- Carries and drives the rubber track of a pool cleaner. Four per robot, 240,000 a year; one design for driven front and idling rear.
- Datum: axle on the chassis wall, t outward, in mm.
- Bearing: fixed journal, 28 across at t 5, tapering 0.6 degrees a side; free length t 4.8 to 29.3 between two 34 mm flanges.
- Front wheels mesh with a 15-tooth pinion 45 from the axle and a 19-tooth brush gear 41 from it: module 2, 20 degrees, t 6.8 to 14.8.
- Belt: 130 teeth, pitch 6.62 at mid-thickness, 4.5 thick; axles 192 apart. Smooth inside up to t 19, then teeth 4.6 wide, 5.1 high to t 31.5; 5.4 wide, 7.7 high to t 37.
- A snap-on cover has four tabs, 11 wide, that catch at radius 53.5, t 27 to 29.5.
- 1.7 N m, 4 N m at stall, 24 rpm.
- Under water, with grit.

Both gears lie inside the wheel's radius, so the wheel carries an internal ring of 60 teeth: 2 x (60 - 15) / 2 = 45 mm and 2 x (60 - 19) / 2 = 41 mm. Acetal suits gear teeth and a wet bearing, since it hardly swells. Moulding forms ring, hub and rim in one piece.

The two runs of the belt take 384 mm, which leaves 72 pitches for the wheels. That puts the land, on which the belt's smooth part rides, at a radius of 73.6 mm. Beside it stand 72 thin teeth, 2.3 mm wide at the root and 1.2 at the tip, with room for grit and for a stretched belt. The drum under them has a radius of 65 mm and clears the tallest belt teeth by 0.9 mm.

The bore leaves 0.3 mm on the journal. Four windows lighten the 3 mm web. They also let the mould's core reach under the four bars that hold the cover's tabs, so no slides are needed.

CAD program (CadQuery, mm):

```python
"""Wheel. Acetal wheel, z = 0 on the chassis wall: a ring gear inside, a land and thin teeth for the belt, bars for the cover's tabs."""

import math
import cadquery as cq

DRAFT, BOSS_DRAFT = 0.6, 1  # degrees on moulded walls, and on bosses and stems
SLOPE, BOSS_SLOPE = (math.tan(math.radians(angle)) for angle in (DRAFT, BOSS_DRAFT))
GAP = 0.3  # between mouldings that meet without touching
SIDES = (-1, 1)  # left, right
WHEEL_X = 96
BELT_IN_R = 73
BELT_OUT_R = 77.5
BELT_TEETH, WHEEL_TEETH = 130, 72
BELT_PITCH = 4 * WHEEL_X / (BELT_TEETH - WHEEL_TEETH)  # in the middle of the stretched belt's thickness, where it bends
LAND_R = WHEEL_TEETH * BELT_PITCH / (2 * math.pi) - (BELT_OUT_R - BELT_IN_R) / 2
DRUM_R = 65
FIN, FIN_T = [(DRUM_R - 1, 2.4), (69, 2.1), (70, 1.5), (71.5, 1.2)], 31  # radii and widths of a wheel's tooth, and its end
WEB_T, WHEEL_IN_T, WHEEL_OUT_T = (15.5, 18.5), 3, 37
HUB_D, HUB_T, JOURNAL_D = 34, (5, 29), 28
SPOKES, WINDOW_R = 4, (22, 56.2)
SPOKE_W = 22
CATCH_R, CATCH_T, CATCH_W = 53.6, (27, 29.5), 14  # bars that the cover's tabs catch under
MODULE = 2
RING_TEETH = 60
BACKLASH = 0.35
GEAR_W = 8


def inset(points, depth):
    """The closed, anticlockwise row of points, moved inward by depth in plan."""
    moved = []
    for a, p, b in zip([points[-1], *points], points, [*points[1:], points[0]]):
        u, v = (cq.Vector(s[1] - t[1], t[0] - s[0]).normalized() for s, t in ((a, p), (p, b)))
        step = (u + v) * (depth / (1 + u.dot(v)))
        moved.append((p[0] + step.x, p[1] + step.y))
    return moved


def block(x0, x1, y0, y1, z0, z1, draft=0.0):
    """A block of these sizes at z0 that narrows toward z1 by the draft."""
    middle = ((x0 + x1) / 2, (y0 + y1) / 2, z0)
    return cq.Workplane("XY", origin=middle).rect(abs(x1 - x0), abs(y1 - y0)).extrude(z1 - z0, taper=draft)


def around(shape, count, start=0.0):
    return cq.Workplane("XY").polarArray(0, start, 360, count).eachpoint(lambda loc: shape.val().moved(loc))


def polar(r, degrees):
    return r * math.cos(math.radians(degrees)), r * math.sin(math.radians(degrees))


def gear_outline(teeth, tip, root, thickness):
    """Involute teeth of 20 degrees, the first on +x. thickness: of a tooth at the pitch circle."""
    pitch = MODULE * teeth / 2
    base = pitch * math.cos(math.radians(20))

    def involute(r):
        angle = math.acos(min(base / r, 1))
        return math.tan(angle) - angle

    def at(r, side, tooth):
        half = math.degrees(thickness / (2 * pitch) + involute(pitch) - involute(r))
        return polar(r, 360 * tooth / teeth + side * half)

    middle = (root + tip) / 2
    gear = cq.Workplane("XY").moveTo(*at(root, -1, 0))
    for k in range(teeth):
        gear = (
            gear.threePointArc(at(middle, -1, k), at(tip, -1, k))
            .lineTo(*at(tip, 1, k))
            .threePointArc(at(middle, 1, k), at(root, 1, k))
            .lineTo(*at(root, -1, k + 1))
        )
    return gear.close()


def journal_r(t):
    return JOURNAL_D / 2 - SLOPE * (t - HUB_T[0])


low, high = WEB_T
land, ring, hub, (mouth, bore) = LAND_R, MODULE * (RING_TEETH / 2 + 1.25), HUB_D / 2, (journal_r(t) + GAP / 2 for t in HUB_T)
body = (
    cq.Workplane("XZ")
    .polyline([
        (mouth + 0.5, HUB_T[0]), (hub - 0.15, HUB_T[0]), (hub, low), (land - 2.6, low),
        (land - 2.4, WHEEL_IN_T), (land, WHEEL_IN_T), (land - 0.15, high - 0.6), (land - 0.8, high),
        (DRUM_R, high), (DRUM_R - 0.2, WHEEL_OUT_T), (ring + 0.2, WHEEL_OUT_T), (ring, high),
        (hub, high), (hub - 0.15, HUB_T[1]), (bore, HUB_T[1]), (mouth, HUB_T[0] + 0.5),
    ])
    .close()
    .revolve(360, (0, 0, 0), (0, 1, 0))
)

gaps = gear_outline(RING_TEETH, ring, MODULE * (RING_TEETH / 2 - 0.7), (math.pi * MODULE + BACKLASH) / 2).extrude(low)
rim_r = DRUM_R + 0.4
rim = cq.Solid.makeCone(rim_r, rim_r - GEAR_W * BOSS_SLOPE, GEAR_W, cq.Vector(0, 0, low), cq.Vector(0, 0, -1))
ring_gear = cq.Workplane(obj=rim).cut(gaps)

fin_points = [(r, -w / 2) for r, w in FIN] + [(r, w / 2) for r, w in FIN[::-1]]
fin = (
    cq.Workplane("XY", origin=(0, 0, high))
    .polyline(fin_points)
    .close()
    .workplane(offset=FIN_T - high)
    .polyline(inset(fin_points, (FIN_T - high) * SLOPE))
    .close()
    .loft(ruled=True)
)

# a window reaches from spoke to spoke
r_in, r_out = WINDOW_R
a_in, a_out = (180 / SPOKES - math.degrees(math.asin(SPOKE_W / 2 / r)) for r in WINDOW_R)
window = (
    cq.Workplane("XY")
    .moveTo(*polar(r_in, -a_in))
    .lineTo(*polar(r_out, -a_out))
    .threePointArc((r_out, 0), polar(r_out, a_out))
    .lineTo(*polar(r_in, a_in))
    .threePointArc((r_in, 0), polar(r_in, -a_in))
    .close()
    .extrude(high)
    .edges("|Z")
    .fillet(3)
)

rib = block(hub - 1, ring + 1, -0.9, 0.9, high, high + 8, draft=BOSS_DRAFT)
bar = block(CATCH_R, CATCH_R + 2.2, -CATCH_W / 2 - 1, CATCH_W / 2 + 1, *CATCH_T)

wheel = (
    body.union(ring_gear)
    .union(around(fin, WHEEL_TEETH))
    .cut(around(window, SPOKES))
    .union(around(rib, SPOKES, 180 / SPOKES))
)
for s in SIDES:
    cheek = block(CATCH_R, ring + 1, s * CATCH_W / 2, s * (CATCH_W / 2 + 2.2), high, CATCH_T[1], draft=DRAFT)
    wheel = wheel.union(around(cheek, SPOKES))
wheel = wheel.union(around(bar, SPOKES))

result = wheel
```
